This is the soft face of the wheel that presses a grinding belt on a weld.

- It sits on an aluminium roller 60 mm wide. The roller measures 76 mm across in its middle third and falls to 75.2 mm at both ends.
- The belt is 50 mm wide and runs at 31 m/s.
- Load on the wheel: up to 750 N, part of it on a narrow strip.
- Outside diameter close to 92 mm, since the belt's length is fixed.
- The belt must lie flat on the work across its full width. Other wheels keep it centred.
- Hot metal dust, and traces of oil on the workpieces.
- One on each machine; 400 a year plus spares.

The belt has to lie flat, so the tyre's outside is moulded as a plain cylinder of 92 mm, although the roller beneath is crowned. That crown lifts the middle by about 0.3 mm, which the rubber evens out under load. It covers the roller's whole 60 mm and leaves 5 mm beside the belt on each side.

The bore is moulded at 75.2 mm, the roller's end diameter. The tyre is stretched by about 1% over the middle and so grips there. That alone would not hold it at speed. At 31 m/s the spin puts about 1 MPa of hoop stress in the rubber (1,200 kg/m³ × 28.7² m²/s²), enough to lift it off, so it is also glued.

About 8 mm of rubber lets the belt settle round a weld bead. NBR withstands the oil on the workpieces.

The tyre is pressed and cured in a mould. A 1 mm chamfer on both outer edges keeps them from tearing if the belt wanders.

CAD program (FreeCAD, mm):

```python
"""Contact tyre."""

import FreeCAD as App
import Part
from FreeCAD import Vector

HEAD_PLATE_T = 15
WHEEL_W = 60
WHEEL_TOP = -HEAD_PLATE_T - 3
WHEEL_UNDER = WHEEL_TOP - WHEEL_W
ROLLER_R = 38
TYRE_R = 46
ROLLER_CROWN = 0.4

bore = ROLLER_R - ROLLER_CROWN  # it is stretched over the roller's crown
tyre = Part.makeCylinder(TYRE_R, WHEEL_W, Vector(0, 0, WHEEL_UNDER))
rims = [e for e in tyre.Edges if isinstance(e.Curve, Part.Circle)]
tyre = tyre.makeChamfer(1, rims)
tyre = tyre.cut(Part.makeCylinder(bore, WHEEL_W + 2, Vector(0, 0, WHEEL_UNDER - 1)))

result = tyre
Part.show(result)
```
